- Joins a fingertip bracket to the carriage of a miniature linear guide in a robot's hand.
- Datum: the carriage's rear pair of threads; x toward the fingertip.
- Carriage below: 20 mm wide, ends at x = 19.5. M3 threads only 3 mm deep at x = 0 and 10, y = ±7.5.
- Bracket above: 3 mm thick, 30 mm wide, flat underside. Holes for M3 at x = 0 and 21, y = ±7.5. Its rear screws are M3 × 8 and go on into the carriage.
- Load: 6 N sideways at the fingertip, at x = 79, 42 mm below the carriage's top face. A push along x is balanced within the bracket.
- No screw may touch the floor of the carriage's threads.
- Four a year.

On the carriage alone the bracket's screws would stand 10 mm apart. The side load would twist them with 6 × 74 = 444 N mm, or 12 N a screw. This plate reaches forward to threads at x = 21, which leaves 6 × 68.5 = 411 N mm, or 8 N a screw, between bracket and plate.

The plate relieves only that joint. Between plate and carriage the four screws still stand 10 mm apart and take the 12 N each. The load's 42 mm drop also rolls the plate on the carriage with 6 × 42 = 252 N mm, which pulls two screws with 8 N each. Tightened to 0.5 N m, an M3 screw clamps with about 800 N and, at a friction of 0.15, holds some 120 N sideways, so both joints hold.

The shallow threads set the thickness. An 8 mm screw less 3 mm of bracket and 2.5 mm of plate leaves 2.5 mm in the carriage, 0.5 mm off the floor. Stainless 304 gives the front M3 threads five turns in that 2.5 mm.

The middle pair is countersunk. M3 × 5 screws hold the plate to the carriage there and also end 0.5 mm off the floor, and the bracket lies flat over their heads. The rear pair is plain clearance.

The outline, 31 × 25 mm with 2 mm corners, stays within the bracket's width. It is laser-cut, then tapped and countersunk.

CAD program (FreeCAD, mm):

```python
"""Slide plate. The carriage's rear threads, the brief's datum, are at x = 91 here; z = 0 is the face that lies on the carriage."""

import FreeCAD as App
import Part
from FreeCAD import Vector

CLEAR = {2.5: 2.9, 3: 3.4, 4: 4.5, 5: 5.5}
SINK = {2.5: 5.6, 3: 6.8, 5: 11.2}  # ISO 10642 heads
CARRIAGE_X = 96
CARRIAGE_PITCH = 10
CARRIAGE_SCREW_Y = 7.5
SLIDE_PLATE_X, SLIDE_PLATE_L, SLIDE_PLATE_W, SLIDE_PLATE_T, BRACKET_SCREW_X = 101.5, 31, 25, 2.5, 112
DOWN = Vector(0, 0, -1)
BOTH = (-1, 1)


def level(points, z):
    return [Vector(x, y, z) for x, y in points]


REAR_PAIR, MIDDLE_PAIR, FRONT_PAIR = [[(x, v * CARRIAGE_SCREW_Y) for v in BOTH] for x in (CARRIAGE_X - CARRIAGE_PITCH / 2, CARRIAGE_X + CARRIAGE_PITCH / 2, BRACKET_SCREW_X)]

plate = Part.makeBox(SLIDE_PLATE_L, SLIDE_PLATE_W, SLIDE_PLATE_T, Vector(SLIDE_PLATE_X - SLIDE_PLATE_L / 2, -SLIDE_PLATE_W / 2, 0))
plate = plate.makeFillet(2, [e for e in plate.Edges if e.BoundBox.ZLength > SLIDE_PLATE_T / 2])

for p in level(REAR_PAIR + MIDDLE_PAIR, SLIDE_PLATE_T):
    plate = plate.cut(Part.makeCylinder(CLEAR[3] / 2, SLIDE_PLATE_T, p, DOWN))
for p in level(MIDDLE_PAIR, SLIDE_PLATE_T):
    plate = plate.cut(Part.makeCone(SINK[3] / 2, CLEAR[3] / 2, (SINK[3] - CLEAR[3]) / 2, p, DOWN))
for p in level(FRONT_PAIR, SLIDE_PLATE_T):
    plate = plate.cut(Part.makeCylinder(3 / 2, SLIDE_PLATE_T, p, DOWN))

result = plate
Part.show(result)
```
